- Left half of the landing gear of a 14 g quadcopter. Datum: the floor, below the aircraft's centre; x to the left, y to the rear.
- Mounts under two posts, 2.9 x 4.2 mm, centred at x = 9.4, y = ±8.1, undersides 6.9 mm up. Each has a hole, 1.08 x 2.08 mm at y = ±8.0, that narrows by half a degree a side and opens over a ledge 6.5 mm higher.
- The centre of mass is about 14.5 mm up; the aircraft should not tip below 40 degrees sideways.
- Motor feet hang at (16, ±16), 6.0 mm up; the aircraft stands on them when this part is off.
- Ordinary landings put 3.5 N on it. A 1.5 m fall can put 34 N on it; it may then break, as the aircraft flies on without it.
- The customer pulls it off and pushes in a new one, without tools.
- Indoor floors. Yearly need: 200,000.

A part that may break, but must click in by hand, suits a small PA6 moulding: tough legs and springy pegs in one shot.

- **Stance:** the legs splay from the posts to a runner 14.5 mm out, so tipping starts at about 45 degrees. Straight down from the posts it would start at 33.
- **Legs:** 2.1 mm at the top, thinning to 1.7 and then about 1.3 mm. In an ordinary landing a front leg sees 1.75 N x 4.3 mm / 0.48 mm³ = 16 MPa at the 1.7 mm section. At 34 N on the skid that becomes about 150 MPa, and the leg gives way.
- **Pegs:** each is split into two prongs with 0.35 mm barbs that hook over the ledge. The slot is 0.9 mm wide at the tip, so both barbs can close. Ramps under the barbs let a hand pull them out.
- **Rail:** a 1.1 mm bar between the pads keeps the pegs at their 16 mm pitch.

The part in CadQuery (millimetres):

```python
"""Skid left."""

import math
import cadquery as cq

BOARD_Z = 16
WALL = 0.9  # of the aircraft's ABS shell, which carries the posts; here it only helps to set the ledge's height
DRAFT = 1
CHANNEL = [(0, 0.1), (1.9, 0.25), (3.0, 0.7), (3.5, 1.3)]  # the same shell's profile, depths from BOARD_Z down; only the last depth counts here, for the ledge
POST_X = 9.4
POST_Y = 8.1
POST_DEPTH = 9.1
PEG_Y, PEG_W, PEG_L, PEG_PLAY = 8.0, 1.0, 2.0, 0.04  # a skid's peg, tapered like its hole in the post
PEG_H = POST_DEPTH - CHANNEL[-1][0] + WALL
PRONG_L, PRONG_GAP, PRONG_HEAD = 2.8, (0.55, 0.9), 1.2  # the peg is split: free length, gap at root and tip, length over the post
PEG_BARB, PEG_RAMP = 0.35, 55  # both prongs hook over the post's top, on ramps that let a hand pull the skid off
SKID_TOP = BOARD_Z - POST_DEPTH
SKID_T = 1.35
SKID_X, ANKLE_Z = 14.5, 1.5
KNEE_X, KNEE_Y, KNEE_Z = 9.6, 8.8, 5.8
KNEE_D, LEG_D, LEG_BLEND, TOE_IN = 2.1, 1.7, 0.45, 3  # a leg thickens into its pad over this part of its length
TOE_Y, HEEL_Y = -15.4, 12.2
ARCH = [(-9, 0), (-6.6, 2.0), (1.6, 2.0), (4.2, 0)]  # y, rise of the runner
PAD_W, PAD_L, PAD_H = 2.8, 4.0, 1.9
RAIL_D = 1.1  # keeps the two pegs at their pitch


def lean(height, angle=DRAFT):
    """How far a drafted face moves over a height."""
    return height * math.tan(math.radians(angle))


def skid_point(y, z):
    """A point of the skid's frame, which slopes outward down to the ankles and toes in."""
    return cq.Vector(SKID_X + (KNEE_X - SKID_X) * max(z - ANKLE_Z, 0) / (KNEE_Z - ANKLE_Z) + y * math.tan(math.radians(TOE_IN)), y, z)


def skid_line():
    runner = [skid_point(y, SKID_T / 2 + rise) for y, rise in ((TOE_Y, 0), *ARCH, (HEEL_Y, 0))]
    return [cq.Vector(KNEE_X, -KNEE_Y, KNEE_Z), skid_point(TOE_Y, ANKLE_Z), *runner, skid_point(HEEL_Y, ANKLE_Z), cq.Vector(KNEE_X, KNEE_Y, KNEE_Z)]


def leg(knee, ankle):
    along = ankle - knee
    sections = [(0, KNEE_D), (LEG_BLEND, LEG_D), (1, SKID_T - 0.03)]
    return cq.Solid.makeLoft([cq.Wire.makeCircle(d / 2, knee + along * t, along) for t, d in sections])


def rod(a, b):
    return cq.Solid.makeCylinder((SKID_T - 0.03) / 2, (b - a).Length, a, b - a)


def ball(center, radius):
    return cq.Workplane(cq.Plane(center, (0, 0, -1), (1, 0, 0))).sphere(radius)


def peg():
    """A split peg, from the top of its pad. It fills its hole up to the post's top, and its two barbs face apart."""
    half, top, rise = PEG_L / 2 - lean(PEG_H, DRAFT / 2), PEG_H + PRONG_HEAD, lean(PEG_BARB, 90 - PEG_RAMP)
    under = PEG_H - lean(PEG_PLAY, 90 - PEG_RAMP)
    side = [(PEG_L / 2, 0), (half, under), (half + PEG_BARB, under + rise), (half + PEG_BARB, under + rise + 0.15), (half - 0.15, top)]
    root = PEG_H - PRONG_L + PRONG_GAP[0] / 2
    prongs = (
        cq.Workplane("YZ")
        .polyline([*side, (PRONG_GAP[1] / 2, top), (PRONG_GAP[0] / 2, root)])
        .threePointArc((0, root - PRONG_GAP[0] / 2), (-PRONG_GAP[0] / 2, root))
        .lineTo(-PRONG_GAP[1] / 2, top)
        .polyline([(-y, z) for y, z in side[::-1]], includeCurrent=True)
        .close()
        .extrude(PEG_W, both=True)
    )
    across = cq.Sketch().trapezoid(PEG_W, top, 90 - DRAFT / 2).vertices(">Y").chamfer(0.2)
    return prongs.intersect(cq.Workplane("XZ", origin=(0, 0, top / 2)).placeSketch(across).extrude(PEG_L, both=True))


def make_skid_left():
    points = skid_line()
    skid = cq.Workplane(obj=leg(points[0], points[1]))
    for a, b in zip(points[1:-2], points[2:-1]):
        skid = skid.union(rod(a, b))
    skid = skid.union(leg(points[-1], points[-2]))
    for point in points[1:-1]:
        skid = skid.union(ball(point, SKID_T / 2))
    for point in (points[0], points[-1]):
        skid = skid.union(ball(point, KNEE_D / 2 + 0.02))
    pads = (
        cq.Workplane("XY", origin=(0, 0, SKID_TOP - PAD_H))
        .pushPoints([(POST_X, -POST_Y), (POST_X, POST_Y)])
        .rect(PAD_W, PAD_L)
        .extrude(PAD_H)
        .edges("|Z")
        .fillet(0.6)
    )
    skid = skid.union(pads)
    for y in (-PEG_Y, PEG_Y):
        skid = skid.union(peg().translate((POST_X, y, SKID_TOP)))
    rail = cq.Workplane("XZ", origin=(POST_X, 0, SKID_TOP - PAD_H / 2)).circle(RAIL_D / 2).extrude(PEG_Y, both=True)
    return skid.union(rail)


result = make_skid_left()
```
